Inside a robot's hand, a circuit board stands beside the jaw motor. This part holds the board and takes the heat of its motor bridge to the hand's front plate, as there is no air.

- Datum: the back of the front plate, on the motor's axis. Depths run back from the plate.
- Motor: 36 mm across. A boss on the plate reaches 20 mm from the axis.
- Fixing: two M3 screws through the plate, 29.5 mm from the axis on the board's side, 24 mm to either side of the middle.
- The board lies parallel to the axis with its chips facing the motor, 36 mm from the axis, on bought 12 mm M3 spacers. These stand at depths of 46 and 96 mm, 26 mm to either side.
- The bridge chip is 3.5 mm high, on the middle line at 64 mm. Its gap pad, 13 by 8 by 1 mm and of 3 W/m K, wants 0.2 mm of squeeze.
- Four a year.

The spacers put the board's side of the carrier 24 mm from the motor's axis, and the plate's boss reaches 20. That leaves room for a plate 3 mm thick with 1 mm to spare, and 3 mm to the motor itself.

The plate is 66 mm wide and 103 mm long, which takes in all four spacers. It is also the heat path: from the chip to the head is 54 mm through 66 x 3 mm, or 0.054 / (167 x 198e-6) = 1.6 K/W for the plate alone. A boss 7.7 mm high meets the pad under the chip and gives it its squeeze. The boss, 13 by 9 mm, adds 0.0077 / (167 x 117e-6) = 0.4 K/W, and the squeezed pad 0.0008 / (3 x 104e-6) = 2.6 K/W, so from chip to head it is at least 4.6 K/W.

At the front the plate thickens to a head 13.5 mm deep and 10 mm long. This gives the two screws blind threads of 6 mm and a broad contact with the front plate. All its steps face the board, so I mill them from 6061 plate in one set-up. A bent sheet would need a separate block for the chip.

The model, in FreeCAD:

```python
"""Board carrier. Holds the hand's board beside the jaw motor, and leads its heat into the front plate.

The motor's axis is z, and the board is on its -x side. The back of the front plate lies at z = 245; depths run from there toward smaller z.
"""

import FreeCAD as App
import Part
from FreeCAD import Vector

PITCH = {3: 0.5, 4: 0.7, 5: 0.8, 6: 1.0, 12: 1.5}
TAP_DEPTH = {3: 6, 4: 10, 5: 10, 6: 14}  # of blind threads
STANDOFF = 12
CHIP = (16, 11, 3.5)
GAP_PAD = (13, 8, 1)
PAD_SQUEEZE = 0.2
CHIP_ROOM = CHIP[2] + GAP_PAD[2] - PAD_SQUEEZE
FACE = 248
FACE_THICK = 3
FACE_BACK = FACE - FACE_THICK
HAND_BOARD_SCREWS = (52, 50)
HAND_BOARD_AT = 174
HAND_CHIP = (0, 7)
CARRIER, CARRIER_FOOT, CARRIER_BACK, CARRIER_THICK, CARRIER_HEAD, CARRIER_SCREWS = 66, 142, -21, 3, (13.5, 10), (-29.5, 24)


def block(width, length, height, x, y, radius=0):
    """A block centred on x, y that rises from z = 0 toward -z, with its upright edges rounded."""
    box = Part.makeBox(width, length, height, Vector(x - width / 2, y - length / 2, -height))
    if radius:
        upright = [e for e in box.Edges if e.BoundBox.ZLength > height / 2]
        box = box.makeFillet(radius, upright)
    return box


def holes(places, diameter, depth, direction=Vector(0, 0, -1)):
    return [Part.makeCylinder(diameter / 2, depth, place, direction) for place in places]


def drill_depth(size):
    return TAP_DEPTH[size] + 3 * PITCH[size]


def tapped(places, size):
    """Blind threads with the run-out of their core holes."""
    return holes(places, size, TAP_DEPTH[size]) + holes(places, size - PITCH[size], drill_depth(size))


def carrier_plane(forward=0):
    """Parallel to the board, so far toward it from the carrier's back, which faces the motor: x across the hand, y toward the front plate, z toward the motor."""
    return App.Placement(Vector(CARRIER_BACK - forward, 0, HAND_BOARD_AT), App.Rotation(Vector(1, 1, 1), 120))


def carrier_steps():
    """Plate, head and the boss under the motor bridge, each with its height over the back."""
    top, foot = FACE_BACK - HAND_BOARD_AT, CARRIER_FOOT - HAND_BOARD_AT
    steps = [
        block(CARRIER, top - foot, CARRIER_THICK, 0, (top + foot) / 2),
        block(CARRIER, CARRIER_HEAD[1], CARRIER_HEAD[0], 0, top - CARRIER_HEAD[1] / 2),
        block(GAP_PAD[0], GAP_PAD[1] + 1, CARRIER_THICK + STANDOFF - CHIP_ROOM, *HAND_CHIP, radius=1),
    ]
    return [step.transformed(carrier_plane().toMatrix()) for step in steps]


def carrier_places(z):
    x, y = CARRIER_SCREWS
    return [Vector(x, side * y, z) for side in (-1, 1)]


def carrier_standoffs():
    width, height = HAND_BOARD_SCREWS
    frame = carrier_plane(CARRIER_THICK)
    return [frame.multVec(Vector(a * width / 2, b * height / 2, 0)) for a, b in ((-1, -1), (1, -1), (1, 1), (-1, 1))]


plate, head, boss = carrier_steps()
carrier = plate.multiFuse([head, boss]).removeSplitter()
carrier = carrier.cut(holes(carrier_standoffs(), 3, CARRIER_THICK, Vector(1, 0, 0)))
carrier = carrier.cut(tapped(carrier_places(FACE_BACK), 3))

result = carrier.removeSplitter()
Part.show(result)
```
